At the rear of a motor spindle, a bearing's outer ring slides in an open seat and a wave spring pushes it forward. Something must back the spring and keep loose motor leads off the turning shaft end.

Requirements, with heights from the top face of the bearing carrier's boss:
- The boss is 54 mm across, the seat in it 42 mm. Four M3 threads lie on a 48 mm circle.
- The spring is 35 x 41 mm and gives 100 N at its fitted height, when its upper side is level with the boss face.
- A locknut 32 mm across turns at 25,000 rpm and reaches 3 mm above the face; the shaft ends 4 mm above it.
- The roof of the spindle's cap is 12 mm above the face, and leads must cross between.
- It comes off whenever the bearings are changed. Yearly need: 200.

A hat shape does both jobs: a flat brim for the spring and a closed crown over the shaft end. It is turned from C45, drilled and blackened.

The brim is 54 mm across, like the boss, and 3 mm thick. Its underside is flat from 34 mm outward, so the whole width of the spring from 35 to 41 mm bears on it. Four M3 screws carry the 100 N, only 25 N each.

The room inside the crown is 34 mm across and 5 mm deep. That leaves 1 mm round the nut and 1 mm above the shaft end. The crown is 39 mm across and 7 mm high, with a 2 mm roof, so 5 mm remains for the leads under the cap. The outer rims of brim and crown are chamfered 0.5 mm, because leads lie against them.

CAD program (build123d, mm):

```python
"""Bearing lid. Presses the wave spring, and keeps the leads off all that turns"""

from build123d import *

M3 = (3, 0.5)
M4 = (4, 0.7)
M5 = (5, 0.8)
M6 = (6, 1)
CLEARANCE = {M3: 3.4, M4: 4.5, M5: 5.5, M6: 6.6}
EDGE = 0.5
BOSS_D = 54
LID_T, LID_H, CROWN_D, NUT_ROOM_D, NUT_ROOM_L = 3, 7, 39, 34, 5
LID_SCREWS = PolarLocations(24, 4, 45).locations


def half_section(*corners):
    """The sketch of a turned shape from its (diameter, z) corners."""
    with BuildSketch(Plane.XZ) as section:
        Polygon(*[(d / 2, z) for d, z in corners], align=None)
    return section.sketch


def ring(inner, outer, z, length, mode=Mode.ADD):
    revolve(half_section((inner, z), (outer, z), (outer, z + length), (inner, z + length)), Axis.Z, mode=mode)


def rims(piece, *corners):
    """The circular edges at these (diameter, z) corners."""
    return [e for e in piece.edges().filter_by(GeomType.CIRCLE) for d, z in corners
            if abs(2 * e.radius - d) < 1e-3 and (e.arc_center - Vector(0, 0, z)).length < 1e-3]


with BuildPart() as lid:
    ring(0, BOSS_D, 0, LID_T)
    ring(0, CROWN_D, 0, LID_H)
    chamfer(rims(lid, (BOSS_D, LID_T), (CROWN_D, LID_H)), EDGE)
    Hole(NUT_ROOM_D / 2, NUT_ROOM_L)
    with Locations(LID_SCREWS):
        Hole(CLEARANCE[M3] / 2)

result = lid.part
```
